Half of a gearbox for a toy's foot. Origin: wheel axle, parting plane; millimetres, x and z in that plane, depth into this half.

A 2.5 steel axle runs through; the last gear on it is 15.7 across, and the clutch disc behind that has its back 7.55 deep and needs 0.15 of float. Steel pins 2 x 16, centred on the parting, stand at (−9.5, 4.4), (−11.9, 14.7) and (−1.7, 17.4). Their gears, up to 16.6 across, end 6.6, 4.3 and 1.1 deep. The motor stands upright at x = −1.7, from z = 32.4: 20 wide, 15 thick, 25 long, bearing bosses 6 and 10 across, terminals 7.5 either side on top.

The lid has a 0.9 high lip; screws 2.3 x 8 enter from this side at (−17.5, 30.5) and (13, 39). Foot pegs of 3 enter at (−15.2, 50) and (−24.4, 8), from 9.2 to 6.1 deep. Wheels turn beyond 9.4 deep.

The axle presses each wall with 10 N. Greased, indoors; 200,000 a year.

Nylon lets the steel axle run directly in the wall, greased, with no bushes to buy. The pressure is only 10 / (1.4 × 2.5) = 3 MPa. Moulding puts every gear centre into one piece of tooling, so the distances repeat.

The wall is 1.4 mm thick. Its inner face lies 7.7 mm deep, for the clutch's float, and its outer face 9.1 mm, which leaves 0.3 mm to the wheels. The outline wraps the gears and the motor closely.

Three bosses hold the pins and end 0.15 to 0.2 mm short of their gears, so they also set the gears' end play. Two ribs bear on the motor's flat side, and a shelf under its face keeps it at its height. Notches free its bearing bosses and terminals.

The edge is rebated for the lid's lip. Outside, webbed ears take the two screws and the foot's pegs. This half has plain clearance holes, because the screws bite in the lid.

CAD program (CadQuery, mm):

```python
"""Gear case. The parting is at y = 0, and depth into this half runs toward -y."""

import math
import cadquery as cq

WALL = 2.0
RIB = 1.2
DRAFT = math.tan(math.radians(1))  # ribs and bosses
PIN_DRAFT = math.tan(math.radians(0.6))  # cored holes
LIP_HEIGHT = 0.9
LIP_GAP = 0.1
CLEAR_D = 2.6
AXLE_D = 2.5
MODULE = 0.5
PINION_TEETH = 12
CLUSTER_TEETH = 30
FINAL_TEETH = 30
GEAR_WAYS = (155, 103, 15)  # from the axle to the lower cluster, to the upper one, to the crown
GEAR_FACE = 1.8
PINION_FACE = 3.6
CROWN_PINION_FACE = 2.6
GEAR_HUB, GEAR_PIN_D, GEAR_PIN_LENGTH, GEAR_PLAY = 3.8, 2, 16, 0.15
UPPER_CLUSTER_Y = 1.1
LOWER_CLUSTER_Y = -1.2
CASE_HALF, CASE_WALL, CASE_LIP, MOTOR_FACE = 9.1, 1.4, 0.7, 15
MOTOR_D = 20
MOTOR_FLATS = 15
MOTOR_LENGTH = 25
TERMINAL_X = 7.5
CASE_SCREWS = [(-17.5, 30.5), (13, 39)]
CASE_LOCATORS = [(-15.2, 50), (-24.4, 8)]
LOCATOR_D = 3


def polar(r, degrees, centre=(0, 0)):
    return centre[0] + r * math.cos(math.radians(degrees)), centre[1] + r * math.sin(math.radians(degrees))


def rectangle(x0, x1, z0, z1):
    return [(x0, z0, 0), (x1, z0, 0), (x1, z1, 0), (x0, z1, 0)]


def outline(corners, inset=0.0, y=0.0):
    """A closed wire through anticlockwise corners (x, z, radius), set in by inset."""
    points, bends = [cq.Vector(x, z) for x, z, _ in corners], []
    for k, corner in enumerate(corners):
        a = (points[k] - points[k - 1]).normalized()
        b = (points[(k + 1) % len(points)] - points[k]).normalized()
        turn = math.atan2(a.x * b.y - a.y * b.x, a.dot(b))
        inward = cq.Vector(-a.y - b.y, a.x + b.x).normalized()
        tip = points[k] + inward * (inset / math.cos(turn / 2))
        r = max(corner[2] - math.copysign(1, turn) * inset, 0.3) if corner[2] else 0
        run = r * abs(math.tan(turn / 2))
        middle = tip + inward * math.copysign(r / math.cos(turn / 2) - r, turn)
        bends.append((tip - a * run, middle, tip + b * run, r))
    last = bends[-1][2]
    wire = cq.Workplane("XZ", origin=(0, y, 0)).moveTo(last.x, last.y)
    for start, middle, end, r in bends:
        wire = wire.lineTo(start.x, start.y)
        if r:
            wire = wire.threePointArc((middle.x, middle.y), (end.x, end.y))
    return wire.close()


def slab(corners, *levels):
    """A ruled solid through an outline at levels (y, inset)."""
    return cq.Workplane(obj=cq.Solid.makeLoft([outline(corners, inset, y).val() for y, inset in levels], True))


def rib(corners, tip, root):
    """An outline that has its size at the tip and grows by the draft toward the root."""
    return slab(corners, (tip, 0), (root, -abs(root - tip) * DRAFT))


def block(x0, x1, y0, y1, z0, z1):
    return cq.Workplane("XY").box(x1 - x0, y1 - y0, z1 - z0, centered=False).translate((x0, y0, z0))


def turned(centre, profile):
    """A profile (radius, y) revolved about the y axis through centre."""
    return (
        cq.Workplane("XY")
        .polyline(profile)
        .close()
        .revolve(360, (0, 0), (0, 1))
        .rotate((0, 0, 0), (0, 1, 0), 37)
        .translate((centre[0], 0, centre[1]))
    )


def pin(centre, d, y0, y1):
    return turned(centre, [(0, y0), (d / 2, y0), (d / 2, y1), (0, y1)])


def post(centre, d, tip, root):
    """A round post of diameter d at its tip, drafted toward its root."""
    return turned(centre, [(0, tip), (d / 2, tip), (d / 2 + abs(root - tip) * DRAFT, root), (0, root)])


def pilot(centre, mouth, floor, d):
    """A cored hole of diameter d at its mouth, narrowing toward its floor."""
    outside = mouth + math.copysign(1, mouth - floor)
    return turned(centre, [(0, outside), (d / 2 + PIN_DRAFT, outside), (d / 2 - abs(mouth - floor) * PIN_DRAFT, floor), (0, floor)])


def funnel(centre, d, mouth, lead):
    """The lead-in of a hole whose mouth faces +y."""
    top, bottom = mouth + 0.1, mouth - (lead + 0.2)
    return turned(centre, [(0, top), (d / 2 + lead + 0.1, top), (d / 2 - 0.2, bottom), (0, bottom)])


def slot(a, b, width):
    """The corners of a round-ended slot between two centres."""
    way = math.degrees(math.atan2(b[1] - a[1], b[0] - a[0]))
    return [(*polar(width / math.sqrt(2), way + turn, end), width / 2 - 0.05) for end, turn in ((a, 135), (a, 225), (b, -45), (b, 45))]


def belt(circles):
    """The corners of an outline that wraps circles (x, z, radius) anticlockwise; a negative radius is a hollow."""
    lines = []
    for a, b in zip(circles, circles[1:] + circles[:1]):
        way = math.atan2(b[1] - a[1], b[0] - a[0]) - math.acos((a[2] - b[2]) / math.dist(a[:2], b[:2]))
        lines.append((math.cos(way), math.sin(way), a[0] * math.cos(way) + a[1] * math.sin(way) + a[2]))
    return [
        ((c * e - f * b) / (a * e - d * b), (a * f - d * c) / (a * e - d * b), abs(circle[2]))
        for (a, b, c), (d, e, f), circle in zip(lines[-1:] + lines, lines, circles)
    ]


LOWER_CLUSTER = polar(MODULE * (PINION_TEETH + FINAL_TEETH) / 2, GEAR_WAYS[0])
UPPER_CLUSTER = polar(MODULE * (PINION_TEETH + CLUSTER_TEETH) / 2, GEAR_WAYS[1], LOWER_CLUSTER)
CROWN = polar(MODULE * (PINION_TEETH + CLUSTER_TEETH) / 2, GEAR_WAYS[2], UPPER_CLUSTER)
MOTOR = (CROWN[0], CROWN[1] + MOTOR_FACE)
CLUSTER_LENGTH = GEAR_FACE + PINION_FACE
CROWN_PINION_END = UPPER_CLUSTER_Y + 0.4 - CROWN_PINION_FACE
CASE_INSIDE = CASE_HALF - CASE_WALL


def case_outline():
    """The inside of the gear case."""
    left, right, top = MOTOR[0] - MOTOR_D / 2 - 0.15, MOTOR[0] + MOTOR_D / 2 + 0.15, MOTOR[1] + MOTOR_LENGTH + 0.1
    return belt([
        (0, 0, right),
        (right - 0.5, top - 0.5, 0.5),
        (left + 0.5, top - 0.5, 0.5),
        (left - 2, UPPER_CLUSTER[1] + 10.5, -2),
        (*UPPER_CLUSTER, 8.3),
        (*LOWER_CLUSTER, 8.3),
    ])


def case_skin(inset):
    return slab(case_outline(), (0, inset - CASE_WALL - 0.15), (inset - CASE_HALF, inset - CASE_WALL))


def motor_notches():
    """For the motor's two bearing bosses and its terminals."""
    bosses = [
        cq.Workplane(cq.Plane((MOTOR[0], 0, MOTOR[1] + z0), (0, 1, 0), (0, 0, 1))).circle(r).extrude(z1 - z0)
        for r, z0, z1 in ((3.05, -2, 1), (5.05, MOTOR_LENGTH - 1, MOTOR_LENGTH + 3))
    ]
    return bosses + [
        block(MOTOR[0] + x - 1.2, MOTOR[0] + x + 1.2, -1.5, 1, MOTOR[1] + MOTOR_LENGTH - 1, MOTOR[1] + MOTOR_LENGTH + 3)
        for x in (-TERMINAL_X, TERMINAL_X)
    ]


def case_rebate():
    core = outline(case_outline(), 0.1, 2).extrude(4)
    return outline(case_outline(), -CASE_LIP - 0.15 - LIP_GAP / 2, 1).extrude(1 + LIP_HEIGHT + LIP_GAP).cut(core)


def ear(at, d, y):
    return post(at, d, y, 0)


def web(at, y):
    end = (at[0] - math.copysign(5.5, at[0] - MOTOR[0]), at[1] - 1.5 * (at[1] < MOTOR[1]))
    return rib(slot(at, end, 2), y, 0)


faces = (CLUSTER_LENGTH - LOWER_CLUSTER_Y + GEAR_PLAY, CLUSTER_LENGTH - UPPER_CLUSTER_Y + GEAR_PLAY, 0.2 - CROWN_PINION_END)

case = case_skin(0)
for at in CASE_LOCATORS:
    case = case.union(ear(at, LOCATOR_D + 2.6, -CASE_HALF)).union(web(at, 0.5 - CASE_HALF))
for at in CASE_SCREWS:
    case = case.union(ear(at, 5.2, -WALL)).union(web(at, -WALL))
case = case.cut(case_skin(CASE_WALL))

case = case.union(
    rib(rectangle(MOTOR[0] - MOTOR_D / 2 - 0.6, MOTOR[0] + MOTOR_D / 2 + 0.6, MOTOR[1] - 1.5, MOTOR[1] - 0.15), 0, -CASE_INSIDE - 0.3)
)
for z in (4, 18):
    case = case.union(
        block(MOTOR[0] - 5, MOTOR[0] + 5, -CASE_INSIDE - 0.3, -MOTOR_FLATS / 2 - 0.08, MOTOR[1] + z, MOTOR[1] + z + RIB)
    )
for at, face in zip((LOWER_CLUSTER, UPPER_CLUSTER, CROWN), faces):
    case = (
        case.union(post(at, GEAR_HUB, -face, -CASE_INSIDE - 0.3))
        .cut(pilot(at, 2, -GEAR_PIN_LENGTH / 2 - 0.1, GEAR_PIN_D + 0.23))
        .cut(funnel(at, GEAR_PIN_D + 0.1, -face, 0.25))
    )

case = case.cut(case_rebate()).cut(pilot((0, 0), -2, -12, AXLE_D + 0.35))
for at in CASE_LOCATORS:
    case = case.cut(pilot(at, -CASE_HALF, 1, LOCATOR_D + 0.2))
for at in CASE_SCREWS:
    case = case.cut(pin(at, CLEAR_D, 1, -12))
for notch in motor_notches():
    case = case.cut(notch)

result = case
```
